When an agitator stands still, its shaft seal needs a second closure that works on nitrogen at 5 bar. This part provides it. It sits in the seal's fixed cover, round the sleeve that turns with the shaft, and must shut off vessel gas at up to 3.5 bar coming from below.

Heights are from the cover's underside. The cover is one piece with a 76 mm bore. Inside it is a groove 92 mm across, from 2.5 to 9.5 mm. Nitrogen enters through the groove's outer wall by a 5 mm hole at 6 mm. The sleeve is 74.9 mm across here.

With the nitrogen vented, the closure must let go by itself, because the sleeve then runs at up to 800 rpm. While it runs, the part should still keep dirt out of the bearings below and let their surplus grease pass upward.

It meets grease and, if the main seal leaks, solvent vapour. The vessel's contents reach 135 °C. We build 200 seals a year, with one in each.

Gas has to close this ring, and its own spring has to open it. It also has to fold through a 76 mm bore into a 92 mm groove, so it is rubber. FKM stands grease and 135 °C. Ketones swell it, so the solvent must be checked.

The section is a U that opens outward, towards the gas. Its lips measure 8.2 mm across when free and are squeezed into the 7 mm groove, so they seal before the gas arrives. The gas then spreads them and drives the 2 mm web inward by (76 − 74.9)/2 = 0.55 mm onto the sleeve. Against 3.5 bar of vessel gas, 1.5 bar is left to press it there.

The web is 6.6 mm high, 0.2 mm clear of each groove wall. Only the lips rub there, so it should spring back when vented; that is to be tested.

A wiper at the upper edge, 74.5 mm across, touches the running sleeve. It thins to 0.4 mm at its tip, and its sloping underside lets grease lift it.

The ring is moulded, with slides to form the outward channel.

CAD program (build123d, mm):

```python
"""Emergency ring. z = 0 is its mid-height, 6 mm above the cover's underside. A U-ring that opens outward. Gas spreads its lips and drives its web onto the sleeve; only the lips rub, so it springs back."""

from build123d import *

COVER_BORE = 76
STOP_D = 92
STOP_HEEL, STOP_TIPS, STOP_WEB, STOP_LIP = 6.6, 8.2, 2, 1.5  # the ring's height at its bore and across its free lips, and its walls
WIPER_D, WIPER_TIP = 74.5, 0.4  # its wiper shuts dirt out of the bearings and lets surplus grease pass upward


def section(*corners):
    """Half section about z, from corners (diameter, z) or (diameter, z, chamfer)."""
    with BuildSketch(Plane.XZ) as sketch:
        Polygon(*[(d / 2, z) for d, z, *_ in corners], align=None)
        for d, z, *size in corners:
            if size:
                chamfer(sketch.vertices().sort_by_distance((d / 2, z))[0], *size)
    return sketch.sketch


heel, tip, web = STOP_HEEL / 2, STOP_TIPS / 2, COVER_BORE + 2 * STOP_WEB
with BuildPart() as ring:
    revolve(section((COVER_BORE, 0), (COVER_BORE, heel), (web, heel), (STOP_D, tip), (STOP_D, tip - STOP_LIP), (web, heel - STOP_LIP), (web, 0)))
    mirror(about=Plane.XY)
    revolve(section((COVER_BORE, heel), (WIPER_D, heel), (WIPER_D, heel - WIPER_TIP), (COVER_BORE, heel - STOP_LIP)))

result = ring.part
```
